- One of 72 links in each of a small robot's two tracks; 216,000 a year.
- Datum: the front pin's axis and the link's middle. The rear pin is 9.5 mm behind.
- Pins are steel, 1.5 mm in diameter and 40.5 mm long, with a knurled band of 1.65 x 3 mm under the head. A pin must stay in one link, let the next turn, and come out with pliers.
- Wheels 12 mm wide run 1.9 mm above the pins' plane and need side guidance. The ground is 3.1 mm below it.
- Links bend 25° to each other round the wheels.
- Two sprocket discs, 1.5 mm thick, are centred 9.75 mm to each side. Their teeth push at the rear pin.
- Room: 45 mm wide.
- Pull: 46 N. Dry floors, no oil.

The number needed calls for a mould and no later work. Acetal slides on steel pins without oil.

Four rear knuckles hold the pin and three front ones turn on it, with 0.3 mm between neighbours. The rear bore is 1.55 mm, so only the pin's knurled band grips. The front bore is 1.7 mm. The link is 41 mm wide; slides from both sides each form half of the thin bores.

Windows 3 mm wide let the sprocket discs through with 0.75 mm on each side. The rear knuckle crosses each window as a full 3.8 mm round, and the teeth push on that.

Two horns, 5.5 mm high and 12.8 mm apart, guide the wheels with 0.4 mm on each side. A cross bar below grips the floor.

The front knuckles are 12.2 mm wide in all, with 2.1 mm of material across the bore: 46 / (12.2 x 2.1) = 1.8 MPa.

The model, in CadQuery:

```python
"""Track link. The pins lie along x at y = 0 and y = PITCH; the wheels run on top, between the horns."""

import cadquery as cq

PITCH = 9.5
LINK_W = 41
KNUCKLE_R, TREAD = 1.9, 3.1  # from the pin to the wheels' path, and to the ground
KNUCKLE_PLAY = 0.3
FRONT_KNUCKLES = [(-16.5, -13), (-2.6, 2.6), (13, 16.5)]  # these turn on the pin
REAR_KNUCKLES = [(-20.5, -16.8), (-12.7, -2.9), (2.9, 12.7), (16.8, 20.5)]  # these carry it
PIN_D = 1.5
PIN_RUN = 1.7
PIN_SLIP = 1.55
RUN_HOLE_Y = (PIN_RUN - PIN_D) / 2  # set back by its play, so that a taut track has the sprocket's pitch
TOOTH_WINDOW, TREAD_RIBS = 3, (2.2, 6.6, 12.4, 16.4)
HORN_X, HORN_T, HORN_L, HORN_H = 7.2, 1.6, 4.4, 5.5
SPROCKET_GAP = 18
SHEET = 1.5


def block(x, y, z):
    """A box between two values each way."""
    return cq.Workplane("XY", origin=(x[0], y[0], z[0])).box(x[1] - x[0], y[1] - y[0], z[1] - z[0], centered=False)


def pin_bores(way):
    """Both bores of a link from its middle out to the side at way * x; the rear one has a lead-in."""
    r, edge = PIN_SLIP / 2, LINK_W / 2
    front = cq.Workplane("YZ", origin=(0, RUN_HOLE_Y, 0)).circle(PIN_RUN / 2).extrude(way * LINK_W)
    half = [(0, 0), (0, r), (edge - 0.3, r), (edge, r + 0.3), (LINK_W, r + 0.3), (LINK_W, 0)]
    rear = (
        cq.Workplane("XY", origin=(0, PITCH, 0))
        .polyline([(way * x, v) for x, v in half])
        .close()
        .revolve(360, (0, 0, 0), (1, 0, 0))
    )
    return front.union(rear)


clear, half = KNUCKLE_R + KNUCKLE_PLAY, LINK_W / 2
body, skin = (clear, PITCH - clear), (0, KNUCKLE_R)
window_x = SPROCKET_GAP / 2 + SHEET / 2

link = block((-half, half), body, skin)
link = link.union(block((-half, half), (body[1] - 1.2, body[1]), (-TREAD, 0)))  # grouser

rib = [(body[0], 0), (body[0] + 0.6, 0.7 - TREAD), (body[1] - 0.5, 0.7 - TREAD), (body[1] - 0.5, 0)]
for x in TREAD_RIBS:
    for way in (-1, 1):
        link = link.union(cq.Workplane("YZ", origin=(way * x, 0, 0)).polyline(rib).close().extrude(0.5, both=True))

for spans, y, root in ((FRONT_KNUCKLES, 0, body[0]), (REAR_KNUCKLES, PITCH, body[1])):
    for a, b in spans:
        knuckle = (
            cq.Workplane("YZ", origin=(a, y, 0))
            .circle(KNUCKLE_R)
            .extrude(b - a)
            .union(block((a, b), sorted((y, root)), (-KNUCKLE_R, KNUCKLE_R)))
        )
        link = link.union(knuckle)

for way in (-1, 1):
    window = (way * window_x - TOOTH_WINDOW / 2, way * window_x + TOOTH_WINDOW / 2)
    link = link.cut(block(window, (0, PITCH), (-TREAD - 1, TREAD + 1)))
    # the sprocket's teeth push on this
    link = link.union(cq.Workplane("YZ", origin=(window[0], PITCH, 0)).circle(KNUCKLE_R).extrude(TOOTH_WINDOW))
    horn = (
        cq.Workplane("XY", origin=(way * HORN_X, PITCH / 2, KNUCKLE_R))
        .rect(HORN_T, HORN_L)
        .workplane(offset=HORN_H)
        .rect(HORN_T - 0.5, HORN_L - 1.4)
        .loft()
    )
    link = link.union(horn)

result = link.cut(pin_bores(-1)).cut(pin_bores(1))
```
